Housing for a right-angle worm gear on the front of a motor. Datum: motor axis and motor face (z = 0, forward positive).

- Output axis: level, 28.75 below the motor axis, at z = 29. Distances along it count from the motor axis.
- Motor: 57 square; pilot 26.97 x 4, sealed by a 1 mm O-ring; three M4 threads on a 46 circle, at both sides and top.
- Worm: 22.5 across. Its tip bush, 10 outside, sits at z = 38.5 to 48.5.
- Wheel: 41.8 across. Bearing 26 x 8 at 12 to 20; shaft seal 22 x 6, ending at 27.
- Opposite side, at 21: cover with spigot 44.97 x 5, O-ring, four M4 screws, 33 high by 43.
- Customer's face at 24: pilot 26, eight M4 on 38. Beside it, at 23: four M4, 33 high by 43.
- End face at z = 56.5: four M4, 34 wide by 45 high, centred on the output axis.
- Tooth forces: 533 N along the worm, 194 N apart.
- Greased, IP65.
- 3,000 a year.

Two crossing rooms and four bolting faces would be slow to mill from solid, so this is an A380 die casting. The die parts on the worm's axis and opens along the output, which forms the wheel's room. A slide from the motor's side cores the worm's room, and a second one, from the end, cores the pockets in the rails. The faces carry about 0.5 mm of stock and the seats more, and both axes are bored afterwards, because the 28.75 mm between them sets the tooth contact.

The barrel is 51.6 mm across, with a wall of about 4 mm at mid-width. A dome follows the worm. The bores for motor and cover have 1.4 mm chamfers, where the O-rings lie.

The eight M4 holes end 8 mm below the customer's face. Bosses inside reach 10 mm below it, so the threads stay blind and grease-tight. A groove, 32 mm across and 0.3 deep, runs round the pilot so that a plate lies flat. Flange and motor stand about 4.5 mm proud of this face, so the plate must end at z = 5 and clear the motor screw beside it, whose pad, 10 mm wide, reaches z = 6 and whose head reaches z = 10.

Two rails carry the end threads, each with a pocket between its two threads to avoid thick metal. Two feet stand below the barrel.

CAD program (FreeCAD, mm):

```python
"""Worm case."""

import math
import FreeCAD as App
import Part
from FreeCAD import Vector

PITCH = {2.5: 0.45, 3: 0.5, 4: 0.7, 5: 0.8, 12: 1, 16: 0.75}
CLEAR = {2.5: 2.7, 3: 3.4, 4: 4.5}
DRILL_POINT, MOUTH = 140, 0.3
CENTRE = [(0, 0)]


class Holes:
    """Like holes that go into a face. depth is that of the thread or the full diameter."""

    def __init__(self, face, at, d, depth, kind="drilled", through=False):
        self.face, self.at, self.d, self.depth = face, at, d, depth
        self.kind, self.through = kind, through
        self.core = d - PITCH[d] if kind == "tapped" else d
        self.drilled_depth = depth + (2 * PITCH[d] if kind == "tapped" and not through else 0)


def polar(radius, angle):
    return radius * math.cos(math.radians(angle)), radius * math.sin(math.radians(angle))


def circle_of(diameter, count, start=0):
    return [polar(diameter / 2, start + 360 * k / count) for k in range(count)]


def corners_of(width, height):
    return [(sx * width / 2, sy * height / 2) for sx, sy in ((1, 1), (-1, 1), (-1, -1), (1, -1))]


def plane(origin, x_dir, z_dir):
    x, z = Vector(*x_dir), Vector(*z_dir)
    return App.Placement(Vector(*origin), App.Rotation(x, z.cross(x), z, "ZXY"))


def shift(x, y, z=0):
    return App.Placement(Vector(x, y, z), App.Rotation())


def placed(shape, frame):
    return shape.transformed(frame.toMatrix())


def back(z):
    """A face that looks toward -z; its x is the piece's -x."""
    return plane((0, 0, z), (-1, 0, 0), (0, 0, -1))


DRAFT, CORE_DRAFT, STOCK = 1, 2, 0.5
SLIP = 0.03
CORD_CHAMFER = 1.4
SEAL_LEAD = 0.4


def seal_seat(seal, mouth):
    """Rows, from the mouth down, of a DIN 3760 seat with its 30 degree lead-in and its shoulder."""
    _, d, width = seal
    return [(d + 2 * SEAL_LEAD, mouth), (d, mouth - SEAL_LEAD / math.tan(math.radians(30))), (d, mouth - width)]


B_SIDE = 57
B_PILOT_D = 27
B_PILOT_L = 4
B_CASE_SCREWS = circle_of(46, 4)[:3]
B_OUTPUT_SEAL = (10, 22, 6)
B_MODULE = 1.25
WHEEL_TEETH = 30
WORM_PITCH_D = 20
CENTRES, WHEEL_Z = (WORM_PITCH_D + B_MODULE * WHEEL_TEETH) / 2, 29
WHEEL_PLANE = plane((0, -CENTRES, WHEEL_Z), (0, 1, 0), (-1, 0, 0))  # z along the output shaft, x toward the worm
CASE_FLANGE_D, CASE_FLANGE_T, CASE_PAD = 62, 4.2, (11, 6)
DOME, DOME_END, DOME_BLEND, COLLAR = (16.5, 15), 51.5, 3, (18.5, 7.5)
BARREL_D, EAR_D, EAR_SEAT_D, EARS = 51.6, 8.4, 10, corners_of(33, 43)
CASE_FACE, CASE_BOSS, CASE_OPEN, CASE_REGISTER, CASE_FLOOR = 24, (26, 27), -21, 45, 19
BOSS_RELIEF = (32, 0.3)  # round the h8 boss, so that a plate lies flat on the bolting face
B_OUTPUT_SEAT = seal_seat(B_OUTPUT_SEAL, CASE_BOSS[1])
RAIL, RAIL_SPAN, RAIL_Z, RAIL_POCKET = (43, 9.6, 8.6), (34, 45), 56.5, (22, 5.6, 6)
FOOT, FOOT_SPAN, FOOT_DROP = (37, 6.4), 45.5, 29
EAR_CORE_ENDS = (15, 10, 10, 10)  # from the parting
TIP_BUSH, TIP_BUSH_Z = (10, 6, 10), 38.5  # ISO 2795
CASE_WHEEL_BORES = [[(CASE_REGISTER + 2 * CORD_CHAMFER, CASE_OPEN), (CASE_REGISTER, CASE_OPEN + CORD_CHAMFER), (CASE_REGISTER, CASE_OPEN + 5.5)],
                    [(27, 11), (26, 11.5), (26, 20), (20, 20), (20, CASE_BOSS[1])]]
CASE_WORM_BORES = [[(B_PILOT_D + 2 * CORD_CHAMFER, 0), (B_PILOT_D, CORD_CHAMFER), (B_PILOT_D, B_PILOT_L + 0.5)],
                   [(TIP_BUSH[0], TIP_BUSH_Z - 0.5), (TIP_BUSH[0], TIP_BUSH_Z + TIP_BUSH[2])]]
CASE_FLANGE_HOLES = Holes(back(0), B_CASE_SCREWS, CLEAR[4], CASE_PAD[1], through=True)
CASE_FACE_HOLES = [Holes(WHEEL_PLANE * shift(0, 0, CASE_FACE), circle_of(38, 8), 4, 6, "tapped"),
                   Holes(WHEEL_PLANE * shift(0, 0, CASE_FACE - 1), EARS, 4, 7, "tapped")]
CASE_COVER_HOLES = Holes(plane((-CASE_OPEN, -CENTRES, WHEEL_Z), (0, 1, 0), (1, 0, 0)), EARS, 4, 9, "tapped")
CASE_RAIL_HOLES = Holes(shift(0, -CENTRES, RAIL_Z), corners_of(*RAIL_SPAN), 4, 7, "tapped")


def broken(rows):
    """(radius, z) points of a turned outline, with its chamfers."""
    points = [Vector(row[0] / 2, row[1], 0) for row in rows]
    out = []
    for k, (row, p) in enumerate(zip(rows, points)):
        if len(row) > 2:
            out += [p + (points[n % len(points)] - p).normalize() * row[2] for n in (k - 1, k + 1)]
        else:
            out.append(p)
    return [(p.x, p.y) for p in out]


def polygon(points):
    return Part.Face(Part.makePolygon([Vector(*p) for p in [*points, points[0]]]))


def turned(rows):
    """A solid turned about z from rows of (diameter, z)."""
    section = polygon([(r, 0, z) for r, z in broken(rows)])
    return section.revolve(Vector(0, 0, 0), Vector(0, 0, 1), 360)


def bore(rows):
    """The cutter of a stepped bore about z."""
    return turned([(0, rows[0][1]), *rows, (0, rows[-1][1])])


def drill(shape, *patterns):
    """Cuts patterns of holes from a shape."""
    for h in patterns:
        rows = [(h.d, 0)] if h.kind == "drilled" else [(h.d + 2 * MOUTH, 0), (h.d, -MOUTH)]
        rows += [(h.d, -h.depth)]
        if h.drilled_depth > h.depth:
            rows += [(h.core, -h.depth), (h.core, -h.drilled_depth)]
        point = 0 if h.through else h.core / 2 / math.tan(math.radians(DRILL_POINT / 2))
        hole = turned([(0, rows[0][1]), *rows, (0, -h.drilled_depth - point)])
        shape = shape.cut([placed(hole, h.face * shift(x, y)) for x, y in h.at])
    return shape


def kept(shape, point, normal):
    """What lies on that side of a plane to which its normal points."""
    half = Part.makeBox(200, 200, 200, Vector(-100, -100, 0))
    return shape.common(placed(half, App.Placement(point, App.Rotation(Vector(0, 0, 1), normal))))


def cones(points, d, tip, root, draft=CORE_DRAFT):
    """Drafted round bosses or cores: d across at z = tip, growing toward z = root."""
    wide = d + 2 * abs(root - tip) * math.tan(math.radians(draft))
    cone = turned([(0, tip), (d, tip), (wide, root), (0, root)])
    return [cone.translated(Vector(x, y, 0)) for x, y in points]


def outline(rows, z):
    """A closed wire through rows of (x, y), or of (x, y, radius) where the corner is round."""
    points = [Vector(row[0], row[1], z) for row in rows]
    corners = []
    for k, (row, p) in enumerate(zip(rows, points)):
        if len(row) > 2:
            a = (points[k - 1] - p).normalize()
            b = (points[(k + 1) % len(points)] - p).normalize()
            half = a.getAngle(b) / 2
            reach = row[2] / math.tan(half)
            middle = p + (a + b).normalize() * (row[2] / math.sin(half) - row[2])
            corners.append([p + a * reach, middle, p + b * reach])
        else:
            corners.append([p])
    edges = []
    for k, corner in enumerate(corners):
        edges.append(Part.LineSegment(corners[k - 1][-1], corner[0]).toShape())
        if len(corner) > 1:
            edges.append(Part.Arc(*corner).toShape())
    return Part.Wire(edges)


def block(size, corner, tip, root, at=(0, 0), draft=CORE_DRAFT):
    """A drafted block or pocket with round corners: size at z = tip, growing toward z = root (shrinking, if draft is negative)."""
    grow = abs(root - tip) * math.tan(math.radians(draft))
    ends = []
    for z, more in ((tip, 0), (root, grow)):
        ends.append(outline([(x, y, corner + more) for x, y in corners_of(size[0] + 2 * more, size[1] + 2 * more)], z))
    return Part.makeLoft(ends, True, True).translated(Vector(at[0], at[1], 0))


def barrel_outline(z, less):
    """The wheel barrel with its four screw bosses, smaller all round by less."""
    r, ear_r, blend = BARREL_D / 2 - less, EAR_D / 2 - less, 2.5 + less
    out = math.hypot(*EARS[0])
    turn = math.degrees(math.acos((out ** 2 + (r + blend) ** 2 - (ear_r + blend) ** 2) / (2 * out * (r + blend))))
    angles = [math.degrees(math.atan2(y, x)) % 360 for x, y in EARS]
    edges = []
    for (x, y), angle, following in zip(EARS, angles, angles[1:] + [angles[0] + 360]):
        ear = Vector(x, y, z)
        starts, middles, ends = [], [], []
        for side in (-1, 1):
            centre = Vector(*polar(r + blend, angle + side * turn), z)
            start = Vector(*polar(r, angle + side * turn), z)
            end = centre + (ear - centre).normalize() * blend
            starts.append(start)
            middles.append(centre + ((start + end) * 0.5 - centre).normalize() * blend)
            ends.append(end)
        edges += [Part.Arc(starts[0], middles[0], ends[0]).toShape(),
                  Part.Arc(ends[0], Vector(*polar(out + ear_r, angle), z), ends[1]).toShape(),
                  Part.Arc(ends[1], middles[1], starts[1]).toShape(),
                  Part.Arc(starts[1], Vector(*polar(r, (angle + following) / 2), z), Vector(*polar(r, following - turn), z)).toShape()]
    return Part.Wire(edges)


def dome_outline(radius, z):
    """Round over the worm, with upright flanks down into the barrel."""
    arc = Part.Arc(Vector(radius, 0, z), Vector(0, radius, z), Vector(-radius, 0, z)).toShape()
    flanks = Part.makePolygon([Vector(-radius, 0, z), Vector(-radius, -12, z), Vector(radius, -12, z), Vector(radius, 0, z)])
    return Part.Wire([arc, *flanks.Edges])


def bar(length, width, corner, top, height, edge):
    """A rail or foot, which is widest on the parting, with a chamfer round its top."""
    x, y = length / 2, width / 2
    wire = outline([(x, y - 0.35, corner), (0, y), (-x, y - 0.35, corner), (-x, 0.35 - y, corner), (0, -y), (x, 0.35 - y, corner)], top)
    solid = Part.Face(wire).extrude(Vector(0, 0, -height))
    return solid.makeChamfer(edge, [e for e in solid.Edges if e.CenterOfMass.z > top - 0.01])


def ear_cores(side):
    """The cored holes in the screw bosses, from the output's side (1) or the cover's (-1)."""
    mouth = CASE_FACE - 1 if side > 0 else CASE_OPEN - STOCK
    cores = []
    for place, tip in zip(EARS, EAR_CORE_ENDS):
        cores += cones([place], 3.2, mouth, side * tip, draft=-0.7)
    return [placed(core, WHEEL_PLANE) for core in cores]


def worm_room():
    """What the die's slide cores out from the motor's side."""
    room = cones(CENTRE, 24, TIP_BUSH_Z + TIP_BUSH[2], -1, draft=1.2)[0]
    room = room.cut(cones(CENTRE, 14.8, TIP_BUSH_Z - 0.5, DOME_END)).removeSplitter()
    room = room.fuse(cones(CENTRE, TIP_BUSH[0] - 3 * STOCK, TIP_BUSH_Z + TIP_BUSH[2] - STOCK, TIP_BUSH_Z - 1)).removeSplitter()
    room = room.fuse(cones(CENTRE, TIP_BUSH[0] - 3 * STOCK, TIP_BUSH_Z + 1.5, TIP_BUSH_Z - 1, draft=30))  # leads the bush in
    return [room.removeSplitter()]


def flange_pockets():
    """Core out the lump where flange and barrel meet"""
    return cones([polar(20, angle) for angle in (-116, -90, -64)], 6.4, 4.5, -1, draft=3)


def wheel_room():
    room = cones(CENTRE, 42.4, CASE_FLOOR, CASE_OPEN - STOCK, draft=1.3)[0]
    room = room.cut(cones(CENTRE, 31.5, 11, CASE_FLOOR)).removeSplitter()
    room = room.cut(cones(CASE_FACE_HOLES[0].at, 7.5, 14, CASE_FLOOR)).removeSplitter()
    room = room.fuse(cones(CENTRE, 26 - 3 * STOCK, 20 - STOCK, 10)).removeSplitter()
    room = room.fuse(cones(CENTRE, 20 - 3 * STOCK, CASE_BOSS[1] - 1.5, 19)).removeSplitter()
    return [placed(room, WHEEL_PLANE)]


FOOT_PLANE = plane((0, -CENTRES, WHEEL_Z), (1, 0, 0), (0, -1, 0))


def rail_pockets():
    return [block(RAIL_POCKET[:2], 1.6, RAIL_Z + STOCK, RAIL_Z - RAIL_POCKET[2], (0, y), draft=-3)
            for y in (-CENTRES + RAIL_SPAN[1] / 2, -CENTRES - RAIL_SPAN[1] / 2)]


def worm_case_skin():
    slope = math.tan(math.radians(DRAFT))

    barrel = Part.makeLoft([barrel_outline(w, abs(w) * slope) for w in (CASE_OPEN - STOCK, 0, CASE_FACE - 1)], True, True)
    barrel = barrel.makeFillet(1.2, [e for e in barrel.Edges if e.CenterOfMass.z > CASE_FACE - 1.01])
    barrel = barrel.fuse(turned([(0, CASE_FACE - 2), (47.5, CASE_FACE - 2), (47, CASE_FACE + STOCK, 1),
                                 (CASE_BOSS[0] + 2 * STOCK + 0.2, CASE_FACE + STOCK), (CASE_BOSS[0] + 2 * STOCK, CASE_BOSS[1]), (0, CASE_BOSS[1])]))
    barrel = placed(barrel.removeSplitter(), WHEEL_PLANE)

    dome = Part.makeLoft([dome_outline(DOME[0], 2), dome_outline(DOME[1], DOME_END + 1)], True, True)
    dome = kept(dome, Vector(0, 0, 0), Vector(1, 0, 0))
    dome = kept(dome, Vector(0, 0, DOME_END), Vector(-slope, 0, -1)).Solids[0]
    dome = dome.makeFillet(1.5, [e for e in dome.Edges
                                 if e.CenterOfMass.z > DOME_END - 1 and e.CenterOfMass.x > 1 and e.CenterOfMass.y > -11])
    dome = dome.fuse(dome.mirror(Vector(0, 0, 0), Vector(1, 0, 0))).removeSplitter()
    collar = Part.makeLoft([dome_outline(r, z) for r, z in ((COLLAR[0] + 1.6, 3), (COLLAR[0], 5), (COLLAR[0] - 0.5, COLLAR[1]),
                                                            (DOME[0] + 0.3, 8.6), (DOME[0] - 0.6, 11))], True, True)
    dome = dome.fuse(collar).removeSplitter()

    half, low = B_SIDE / 2 - 0.1, B_SIDE / 2 * (1 - slope)
    sides = polygon([(half, low, -1), (0, half + 0.1, -1), (-half, low, -1), (-half, -low, -1), (0, -half - 0.1, -1), (half, -low, -1)])
    flange = cones(CENTRE, CASE_FLANGE_D - 0.6, CASE_PAD[1], -1, draft=3)[0]
    flange = flange.common(sides.extrude(Vector(0, 0, CASE_PAD[1] + 1)))
    edge = CASE_FLANGE_T - B_SIDE * slope
    above = polygon([(x, -B_SIDE, z) for x, z in ((-B_SIDE, edge), (0, CASE_FLANGE_T), (B_SIDE, edge), (B_SIDE, 10), (-B_SIDE, 10))])
    below = polygon([(x, -B_SIDE, z) for x, z in ((-B_SIDE, -2), (B_SIDE, -2), (B_SIDE, 0.2), (0, -0.8), (-B_SIDE, 0.2))])
    above = above.extrude(Vector(0, 2 * B_SIDE, 0))
    below = below.extrude(Vector(0, 2 * B_SIDE, 0))
    for x, y in B_CASE_SCREWS:
        size = (20, CASE_PAD[0] - 2) if abs(x) > 1 else (CASE_PAD[0] - 2, 20)
        above = above.cut(block(size, 1, CASE_PAD[1] + 0.1, 3, (x, y), 25))
    flange = flange.cut(above).cut(below)
    for side in (1, -1):
        flange = kept(flange, Vector(side * B_CASE_SCREWS[0][0], 0, CASE_PAD[1]), Vector(-0.01 * side, 0, -1))
    flange = flange.fuse(Part.makeBox(-2 * CASE_OPEN, 13, 6, Vector(CASE_OPEN, EARS[0][0] - CENTRES - 13, 3.3))).removeSplitter()

    rail = bar(*RAIL[:2], 3.8, RAIL_Z + STOCK, RAIL[2] + STOCK, 0.6 + STOCK)
    for side in (1, -1):
        rail = kept(rail, Vector(0, 0, RAIL_Z - RAIL[2] + 0.1), Vector(side * slope, 0, 1))

    foot = placed(bar(*FOOT, 2, FOOT_DROP, 12, 0.8), FOOT_PLANE)

    r, w, reach = BARREL_D / 2 - 0.4, sum(DOME) / 2, math.degrees(math.atan2(EARS[0][1], EARS[0][0]))
    start, end = Vector(r, 0, w + DOME_BLEND), Vector(r + DOME_BLEND - 0.5, 0, w + 0.1)
    chord = end - start
    sagitta = DOME_BLEND - math.sqrt(DOME_BLEND ** 2 - (chord.Length / 2) ** 2)
    middle = (start + end) * 0.5 + Vector(chord.z, 0, -chord.x).normalize() * sagitta
    rest = Part.makePolygon([end, Vector(r + 5.5, 0, w - 1), Vector(r - 1, 0, w - 1), Vector(r - 1, 0, w + DOME_BLEND), start])
    section = Part.Face(Part.Wire([Part.Arc(start, middle, end).toShape(), *rest.Edges]))
    section = section.rotated(Vector(0, 0, 0), Vector(0, 0, 1), -reach)
    blend = section.revolve(Vector(0, 0, 0), Vector(0, 0, 1), 2 * reach)
    blends = [placed(b, WHEEL_PLANE) for b in (blend, blend.mirror(Vector(0, 0, 0), Vector(0, 0, 1)))]

    skin = barrel.fuse([dome, flange]).removeSplitter()
    skin = skin.fuse(blends).removeSplitter()
    skin = skin.fuse([rail.translated(Vector(0, -CENTRES + side * RAIL_SPAN[1] / 2, 0)) for side in (-1, 1)]).removeSplitter()
    skin = skin.fuse([foot.translated(Vector(0, 0, side * FOOT_SPAN / 2)) for side in (1, -1)]).removeSplitter()
    return skin


def cast_worm_case():
    casting = worm_case_skin()
    for room in (wheel_room(), worm_room(), flange_pockets(), rail_pockets(), ear_cores(1), ear_cores(-1)):
        casting = casting.cut(room).removeSplitter()
    return casting


piece = cast_worm_case()
piece = piece.common(Part.makeBox(200, 200, RAIL_Z, Vector(-100, -100, 0)))
boss, relief = CASE_BOSS[0] - SLIP, CASE_FACE - BOSS_RELIEF[1]
facing = turned([(boss, relief), (BOSS_RELIEF[0], relief), (BOSS_RELIEF[0], CASE_FACE), (BARREL_D - 2, CASE_FACE), (BARREL_D - 2, CASE_BOSS[1]),
                 (boss - 2 * MOUTH, CASE_BOSS[1]), (boss, CASE_BOSS[1] - MOUTH)])
piece = piece.cut(placed(facing, WHEEL_PLANE))
opening = Part.makeCylinder(BARREL_D / 2, 10, Vector(0, 0, CASE_OPEN - 10))
opening = opening.fuse([Part.makeCylinder(EAR_SEAT_D / 2, 10, Vector(x, y, CASE_OPEN - 10)) for x, y in EARS]).removeSplitter()
piece = piece.cut(placed(opening, WHEEL_PLANE))
for rows in (*CASE_WHEEL_BORES, B_OUTPUT_SEAT):
    piece = piece.cut(placed(bore(rows), WHEEL_PLANE))
for rows in CASE_WORM_BORES:
    piece = piece.cut(bore(rows))
piece = drill(piece, CASE_FLANGE_HOLES, *CASE_FACE_HOLES, CASE_COVER_HOLES, CASE_RAIL_HOLES)

result = piece.removeSplitter()
Part.show(result)
```
